- Job: lock a drone's folding arm in its open position. A gloved hand opens and shuts it without tools.
- Datum: the face of the fixed seat, on the arm's axis; distances run outward along the arm.
- The seat's spigot is 61.92 mm in diameter and 16 mm long. It is U-shaped, open at the top, and the arm lifts out through the opening.
- The arm is a 50 mm tube with an M56 x 2 male thread on it from 18 to 36 mm.
- A 50 x 2 mm O-ring at the outer end must drag on the tube, squeezed about 15%. A cover ring holds it in, with four M3 screws at radius 30.5.
- The opening round it is 85 mm wide.
- Rotor lift pushes the tube up toward the spigot's opening with 4.5 kN.
- Grit and spray; 960 a year.

The lift acts across the axis, so a round sleeve over the spigot can carry it without being turned on its thread. It is turned from 6061 tube, with the spigot's bore and the thread cut in one setting so that they run true to each other.

The bore is 62 mm for 17 mm, a sliding fit on the spigot. The outside is 68 mm, which leaves a 3 mm wall. Even if the 16 mm over the spigot took the whole load in tension, on both sides, that gives 4,500 / (2 x 3 x 16) = 47 MPa.

Ten turns move the collar 20 mm. That clears the 16 mm spigot and also runs the thread off, so the collar then slides free along the tube. Past the thread a relief leads to a 50.2 mm bore that guides it on the tube. The O-ring's seat is 53.4 mm in diameter, which squeezes a 2 mm cord to 1.7. Four M3 threads in the end face take the cover ring.

A smooth outside would miss the gloved hand: a collar shut dry and opened wet with spray can slip in the glove. So twelve flutes, 1 mm deep and 4.3 mm wide, are milled with a 6 mm cutter from 18 mm to the outer end, with each screw midway between two of them; that leaves 5 mm of wall over the thread and the full 3 mm over the spigot.

The model, in FreeCAD:

```python
"""Lock collar."""

import math
import FreeCAD as App
import Part
from FreeCAD import Vector


def sin(degrees):
    return math.sin(math.radians(degrees))


def cos(degrees):
    return math.cos(math.radians(degrees))


def polar(radius, angle):
    return radius * cos(angle), radius * sin(angle)


PITCH = {3: 0.5, 4: 0.7, 5: 0.8, 6: 1, 8: 1.25, 10: 1}  # coarse threads, but for M10, which is fine
TAP_DRILL = {3: 2.5, 4: 3.3, 5: 4.2, 6: 5, 8: 6.8, 10: 9}
POINT = 0.3  # height of a drill's point, in diameters


def turned(outside, inside):
    """The section between outside and inside, revolved about z."""
    points = [Vector(r, 0, z) for r, z in outside + inside[::-1]]
    section = Part.Face(Part.makePolygon(points + points[:1]))
    return section.revolve(Vector(0, 0, 0), Vector(0, 0, 1), 360)


def tapped(at, size, depth):
    """A blind thread is drilled three and a half pitches deeper than it is tapped."""
    d = TAP_DRILL[size]
    drilled = depth + 3.5 * PITCH[size]
    wall = [(size / 2, 0), (size / 2, -depth), (d / 2, -depth), (d / 2, -drilled)]
    return turned(wall, [(0, 0), (0, -drilled - POINT * d)]).translated(Vector(*at))


TUBE_D = 50
SPIGOT_D, SPIGOT_L = 62, 16
LOCK_D = 56
LOCK_PITCH = 2
LOCK_FROM = 18
LOCK_L = 18
COLLAR_D = 68
COLLAR_L = 48
COLLAR_SCREWS_R = 30.5
DRAG_SEAT_D = 53.4
DRAG_SEAT_L = 2.7
FLUTES, FLUTE_D, FLUTE_DEPTH, FLUTE_FROM = 12, 6, 1, 18  # grip for a glove, clear of the thin wall over the spigot; FLUTE_D is the cutter's
COLLAR_HOLES = [tapped((*polar(COLLAR_SCREWS_R, 45 + 90 * k), COLLAR_L), 3, 6) for k in range(4)]
LOCK_RELIEF = LOCK_FROM + LOCK_L + 2 * LOCK_PITCH
COLLAR_OUT = [(COLLAR_D / 2 - 0.5, 0), (COLLAR_D / 2, 0.5), (COLLAR_D / 2, COLLAR_L)]
COLLAR_IN = [(SPIGOT_D / 2 + 0.5, 0), (SPIGOT_D / 2, 0.5), (SPIGOT_D / 2, SPIGOT_L + 1), (LOCK_D / 2, SPIGOT_L + 1), (LOCK_D / 2, LOCK_RELIEF), (TUBE_D / 2 + 0.1, LOCK_RELIEF),
             (TUBE_D / 2 + 0.1, COLLAR_L - DRAG_SEAT_L), (DRAG_SEAT_D / 2, COLLAR_L - DRAG_SEAT_L), (DRAG_SEAT_D / 2, COLLAR_L)]

piece = turned(COLLAR_OUT, COLLAR_IN)
piece = piece.cut(COLLAR_HOLES)

flutes = []
for k in range(FLUTES):  # each screw lies midway between two
    x, y = polar(COLLAR_D / 2 - FLUTE_DEPTH + FLUTE_D / 2, 360 / FLUTES * k)
    flutes.append(Part.makeCylinder(FLUTE_D / 2, COLLAR_L, Vector(x, y, FLUTE_FROM)))

result = piece.cut(flutes).removeSplitter()
Part.show(result)
```
